Each wheel of a magnetic crawler hangs on a short shaft that carries the reducer's 110 N m out through the seals, with 1,020 N of wheel load and 100 N m of tilt from skidding. Distances run outward from the reducer's output cup: the cup has a 16 mm centring bore, 2.5 mm deep, and eight M5 screws on a 24 mm circle; a pair of 25 x 47 x 12 mm bearings sits at 11 to 35 mm, a seal sleeve of 25 mm bore at 35 to 55, and a hub with an 8 x 7 x 28 mm key at 55 to 87, where the wheel's middle lies at 68. A 13 x 5 mm bearing for the reducer's input has its seat inside the inner end, from 2 mm inward of the cup's outer face to 3 mm outward, with a wave washer in 0.5 mm behind it, and a circlip whose lugs leave little more than 33 mm must pass over the shaft; sea water reaches the hub.

One M8 screw in the outer end clamps hub, sleeve and bearings against a 31 mm shoulder. The shaft stops 0.5 mm short of the hub's face, so the screw presses on the hub and not on the shaft.

The inner flange is 33 mm, as large as the circlip lets through, and holds the eight M5 threads. A 15.96 mm spigot centres the cup, and the small bearing sits in a 13 mm bore inside it.

An O-ring groove under the sleeve stops water creeping along the shaft. It is the weakest section, 22 mm across: about 119 N m of bending gives 114 MPa and 110 N m of torque 53 MPa, together 146 MPa. Soft 316 yields at about 205.

It is turned from both ends in 316, because the outer end stands in sea water. The keyway is milled and the fits are ground.

CAD program (CadQuery, mm):

```python
"""Wheel shaft. z runs outward along its axis; the cup's outer face, where the brief's distances start, is at z = 53."""

import cadquery as cq

UP, DOWN = (0, 0, 1), (0, 0, -1)
COARSE = {5: 0.8, 8: 1.25}  # ISO 261
EDGE = 0.5  # lead-in chamfer
SLIP, PRESS = 0.04, 0.01  # off a spigot; onto a bearing journal
GROOVE_W = 2.7
GROOVE_DEEP = 1.5
WAVE_GAP = 0.5


def tapped(holes, size, depth):
    """Tools for blind tapped holes at the points of a workplane; threads are plain, at their major diameter."""
    pitch = COARSE[size]
    core_d = round(size - pitch, 1)
    thread = holes.circle(size / 2).extrude(depth)
    core = holes.circle(core_d / 2).extrude(depth + 2 * pitch)
    return thread.union(core)


CUP_FLOOR = 50.5
CUP_END = 53
PILOT_Z = 51
PILOT_END = PILOT_Z + 5
WHEEL_BEARING_Z = (64, 76, 88)
HUB_Z = (108, 117, 140)
SHAFT_D = 25
SHAFT_GROOVE_Z = (101, 101 + GROOVE_W)
SHAFT_FLANGE_END = 63
SHAFT_SHOULDER_D = 31
SHAFT_FLANGE_D = 33  # the lugs of the DIN 472 circlip pass over it
KEY_WIDTH, KEY_HIGH, KEY_SUNK = 8, 7, 4
KEY_START, KEY_LENGTH = 109.5, 28
SHAFT_END = HUB_Z[2] - 0.5

spigot_r = (16 - SLIP) / 2
flange_r = SHAFT_FLANGE_D / 2
shoulder_r = SHAFT_SHOULDER_D / 2
journal_r = (SHAFT_D + PRESS) / 2
shaft_r = (SHAFT_D - 0.02) / 2
groove_r = SHAFT_D / 2 - GROOVE_DEEP

WHEEL_SHAFT = [
    (spigot_r - EDGE, CUP_FLOOR),
    (spigot_r, CUP_FLOOR + EDGE),
    (spigot_r, CUP_END),
    (flange_r - EDGE, CUP_END),
    (flange_r, CUP_END + EDGE),
    (flange_r, SHAFT_FLANGE_END - 0.2),
    (flange_r - 0.2, SHAFT_FLANGE_END),
    (shoulder_r, SHAFT_FLANGE_END),
    (shoulder_r, WHEEL_BEARING_Z[0] - EDGE),
    (shoulder_r - EDGE, WHEEL_BEARING_Z[0]),
    (journal_r, WHEEL_BEARING_Z[0]),
    (journal_r, WHEEL_BEARING_Z[2] - 1),
    (shaft_r, WHEEL_BEARING_Z[2] - 1),
    (shaft_r, SHAFT_GROOVE_Z[0]),
    (groove_r, SHAFT_GROOVE_Z[0]),
    (groove_r, SHAFT_GROOVE_Z[1]),
    (shaft_r, SHAFT_GROOVE_Z[1]),
    (shaft_r, SHAFT_END - EDGE),
    (shaft_r - EDGE, SHAFT_END),
]
WHEEL_SHAFT_BORE = [
    (6.8, CUP_FLOOR),
    (6.5, CUP_FLOOR + 0.3),
    (6.5, PILOT_END + WAVE_GAP),
    (5.3, PILOT_END + WAVE_GAP),
    (5, PILOT_END + WAVE_GAP + 0.3),
    (5, 58),
    (0, 58),
]

shaft = (
    cq.Workplane("XZ")
    .polyline([*WHEEL_SHAFT, (0, SHAFT_END), *reversed(WHEEL_SHAFT_BORE)])
    .close()
    .revolve(360, (0, 0, 0), (0, 1, 0))
)

# A parallel key, DIN 6885 A, where it lies on the +x side of its shaft.
wheel_key = (
    cq.Workplane("YZ", origin=(SHAFT_D / 2 - KEY_SUNK, 0, 0))
    .center(0, KEY_START + KEY_LENGTH / 2)
    .slot2D(KEY_LENGTH, KEY_WIDTH, 90)
    .extrude(KEY_HIGH)
)

# flexspline screws
CUP_HOLES = tapped(
    cq.Workplane(cq.Plane((0, 0, CUP_END), (1, 0, 0), UP)).polarArray(24 / 2, 0, 360, 8), 5, 7
)
# hub screw
SHAFT_END_HOLE = tapped(cq.Workplane(cq.Plane((0, 0, SHAFT_END), (1, 0, 0), DOWN)), 8, 19)

result = shaft.cut(wheel_key).cut(CUP_HOLES).cut(SHAFT_END_HOLE)
```
